The upper arm of a child's robot is a smooth oval, 144 × 88 mm, split lengthwise. Design the half that faces the body.

Origin: the shoulder's centre, on the split plane. z points to the body and y up.
- Metal spar: its near face is at z = -16.75, with 3.4 mm holes at (±17, -72) and (±17, -172). Fixings pass through it into the other half.
- Other half: its edge has a tongue 0.75 mm thick, 1.1 mm inside the surface, which enters by 2 mm.
- Shoulder neck: 52 mm across, from z = 50 onward. The arm tilts about x from 20° inward to 35° outward.
- Shoulder ball: 52.5 mm in radius about (0, -4, 0). It fills the arm's opening in front of the neck, and does not tilt with the arm.
- Elbow sleeve: rubber, 3 mm thick under 1 mm of cloth. It starts at y = -195 and must end flush with the arm.

The shoulder slips at 6 N·m only when the arm swings about z. About x its servo holds up to 10.6 N·m, so a push square to this half reaches 54 N at the elbow end before the arm gives. Quantity: 2,000 a year.

A closed, rounded surface with inner posts calls for a moulding. I use ABS with a 2 mm wall. The spar carries the arm's load, so the shell only has to take pushes, up to 54 N at its elbow end. A push on the elbow sleeve lands on the spigot inside it, whose tip stands out 27 mm past the posts; there it reaches 10.6 / 0.204 = 52 N. The middle 72 mm of the oval, a 2 mm wall that rises by 6 mm, has a section modulus of about 100 mm³. It sees 52 × 27 / 100 = 14 MPa, and ABS yields at about 40 MPa.

Four hollow posts run from the skin past the split plane to the spar. Screws go down inside them, through the spar and into the other half, so their heads lie deep and on the side turned to the body. The edge is rebated inside, which leaves a 0.95 mm outer lip over the tongue; this lines up the seam.

Inside its soft brim, the shoulder opening is 92 mm across at its narrowest. At 35° outward its upper lip passes the neck's face at about 1 mm. At 20° inward its lower lip swings in beside the neck, about 3 mm from it, so an opening 6 mm smaller would hit it. The ball is cleared by 2 mm at 35° outward.

Both lips close on the neck from more than 20 mm away, and in hard ABS they could crush a child's finger there. So the opening in the ABS is 116 mm across, cut from z = 5 outward, and a 2 mm brim of soft rubber (Shore A 40) fills it back to 92 mm. The hard edge stays 14 mm from the neck, and the brim gives way; even folded in between, it leaves a finger 12 mm.

The brim is a part of its own, which I ask of the designer of the rubber parts. Its foot, 1.5 mm thick, laps 4 mm under the edge of the ABS and is glued there, so a pull from outside draws it against the wall. The program draws the ABS alone.

Below y = -195 the wall steps in by 4 mm, the thickness of rubber and cloth, and forms a 9 mm spigot. A 0.7 mm bead on it holds the sleeve.

The part in CadQuery (millimetres):

```python
"""Inner arm shell."""

import math
import cadquery as cq

DRAFT = 1
LIGHT_WALL = 2
CLOTH = 1
RUBBER = 3
CLEAR = {2.5: 2.9, 2.9: 3.3, 3: 3.4, 4: 4.5}
ARM_OPENING = 116  # in the ABS; a soft rubber brim fills it back to 92
BIG = (33.5, 44, 13.75, 44.75, 26, 22)
ARM_W, ARM_T, ARM_CROWN = 144, 88, 10  # one oval section from shoulder to wrist
ARM_SEAM = 195
SPIGOT = 9
SPAR_Z, ARM_SCREWS = BIG[0] / 2, [(x, y) for x in (-17, 17) for y in (-72, -172)]
BEAD = 0.7


def tan(degrees):
    return math.tan(math.radians(degrees))


def posts(points, z, d, length, draft=DRAFT / 2):
    """Round posts that stand on z, where they are d across, and widen toward their roots."""
    return (
        cq.Workplane("XY", origin=(0, 0, z))
        .pushPoints(points)
        .circle(d / 2)
        .extrude(length, taper=-draft)
    )


def arm_half(inset, end, lean=DRAFT, below=0):
    """Half of the upper arm above z = 0: an oval section, turned round at the shoulder. Its end leans for draft."""
    a, b = ARM_W / 2 - inset, ARM_T / 2 - inset
    section = cq.Workplane("XZ", origin=(0, -ARM_CROWN, 0))
    shoulder = (
        section.ellipseArc(a, b, -90, 90, startAtCurrent=False)
        .close()
        .revolve(180, (0, 0, 0), (0, 1, 0))
    )
    sleeve = cq.Workplane("XZ", origin=(0, -ARM_CROWN, 0)).ellipse(a, b).extrude(end)
    side = (
        cq.Workplane("YZ")
        .polyline(
            [
                (-end - below * tan(lean), -below),
                (ARM_W, -below),
                (ARM_W, ARM_T),
                (-end + ARM_T * tan(lean), ARM_T),
            ]
        )
        .close()
        .extrude(ARM_W, both=True)
    )
    return sleeve.union(shoulder).intersect(side)


def arm_rim(inset, end, z0, z1):
    r = ARM_W / 2 - inset
    return (
        cq.Workplane("XY", origin=(0, 0, z0))
        .moveTo(-r, -end)
        .lineTo(r, -end)
        .lineTo(r, -ARM_CROWN)
        .threePointArc((0, r - ARM_CROWN), (-r, -ARM_CROWN))
        .close()
        .extrude(z1 - z0)
    )


CUFF_STEP, SEAM_GAP = CLOTH + RUBBER, 0.4


def arm_rebate():
    return arm_rim(0.95, ARM_SEAM - 7, -1, 2.3)


def arm_opening():
    """Its hard edge stays more than a finger's width from the shoulder's neck."""
    return posts([(0, 0)], 5, ARM_OPENING, 40, DRAFT)


def cuff_bead():
    """The bead round the arm's spigot, over which the elbow's rubber is drawn."""
    a, b = ARM_W / 2 - CUFF_STEP, ARM_T / 2 - CUFF_STEP
    return (
        cq.Workplane("XZ", origin=(0, -ARM_SEAM - 2, 0))
        .ellipse(a - 0.1, b - 0.1)
        .workplane(offset=0.4)
        .ellipse(a + BEAD, b + BEAD)
        .workplane(offset=1.2)
        .ellipse(a + BEAD, b + BEAD)
        .workplane(offset=2.4)
        .ellipse(a - 0.1, b - 0.1)
        .loft(ruled=True)
    )


def arm_shell():
    above_seam = cq.Workplane("XY", origin=(0, 0, SEAM_GAP)).box(
        400, 600, 100, centered=(True, True, False)
    )
    return (
        arm_half(0, ARM_SEAM - SEAM_GAP)
        .union(arm_half(CUFF_STEP, ARM_SEAM + SPIGOT, 3))
        .union(cuff_bead())
        .cut(arm_half(LIGHT_WALL, ARM_SEAM - SEAM_GAP - LIGHT_WALL, below=1))
        .cut(arm_half(CUFF_STEP + LIGHT_WALL, ARM_SEAM + 30, below=1))
        .intersect(above_seam)
    )


def make_inner_arm_shell():
    screw_posts = posts(ARM_SCREWS, -SPAR_Z, 10, 65).intersect(arm_half(1, ARM_SEAM, below=20))
    wells = posts(ARM_SCREWS, -SPAR_Z + LIGHT_WALL, 6.8, 65)
    screw_holes = (
        cq.Workplane("XY").pushPoints(ARM_SCREWS).circle(CLEAR[2.9] / 2).extrude(100, both=True)
    )
    return (
        arm_shell()
        .cut(arm_rebate())
        .union(screw_posts)
        .cut(wells)
        .cut(screw_holes)
        .cut(arm_opening())
    )


result = make_inner_arm_shell()
```
